On one side of a robot's wrist fork, an inner wall must hold the hub that carries the tilt gear. Measured from the tilt axis and the fork's middle plane, the hand swings with its side at 60 mm and the hub's inner end is at 61.5 mm. The hub has a spigot of 99.8 mm diameter, 3 mm long, behind a body of 113.8 mm. Two decks lie 57 mm above and below the axis, and a cross wall stands 176 mm behind it; all are steel. A 6 mm gauge pin must reach the hand 72 mm behind and 35 mm above the axis. The gear's peak torque is 74 N m. We need 20 a year, for a shop with weld spatter.

The torque is small here: 74 N m at 50 mm radius is 1.5 kN, spread round a hole of 314 mm circumference. In 3 mm plate that is under 2 MPa. Thickness follows the hub's 3 mm spigot, which then ends flush with the inner face and leaves 1.5 mm to the swinging hand.

S235, laser-cut and flat, is enough, since the hub's seats are machined after welding. The gauge hole sets the hand's zero, so it is left out of the laser cutting, and is drilled and reamed to 6 H7 in the same setting as those seats.

The plate runs back 176 mm to the cross wall and is 113.8 mm high, which leaves 0.1 mm to each deck for the weld. Its front end is a half circle of the hub's own diameter, so nothing sticks out past the hub. The 100 mm hole gives the spigot 0.1 mm all round and sets the hub's place before welding. One 6 mm hole takes the gauge pin.

The model, in CadQuery:

```python
"""Fork cheek. The origin lies on the tilt axis, in the inner face, 61.5 from the fork's middle plane; x points forward, y down and z outward."""

import cadquery as cq

GAP = 0.1  # root gap of a weld
DOWEL_D = 6
FORK_H = 120
SKIN_T = 3
FORK_DEEP = 176
CHEEK_HOLE = 100
TILT_ZERO = (-72, -35)  # gauge hole through the cheek, toward the hand; 35 above the axis, as y points down
FORK_IN = FORK_H - 2 * SKIN_T - 2 * GAP

cheek = (
    cq.Workplane("XY")
    .moveTo(0, -FORK_IN / 2)
    .threePointArc((FORK_IN / 2, 0), (0, FORK_IN / 2))
    .lineTo(-FORK_DEEP, FORK_IN / 2)
    .lineTo(-FORK_DEEP, -FORK_IN / 2)
    .close()
    .extrude(SKIN_T)
)
cheek = cheek.cut(cq.Workplane("XY").circle(CHEEK_HOLE / 2).extrude(SKIN_T))
cheek = cheek.cut(cq.Workplane("XY").pushPoints([TILT_ZERO]).circle(DOWEL_D / 2).extrude(SKIN_T))

result = cheek
```
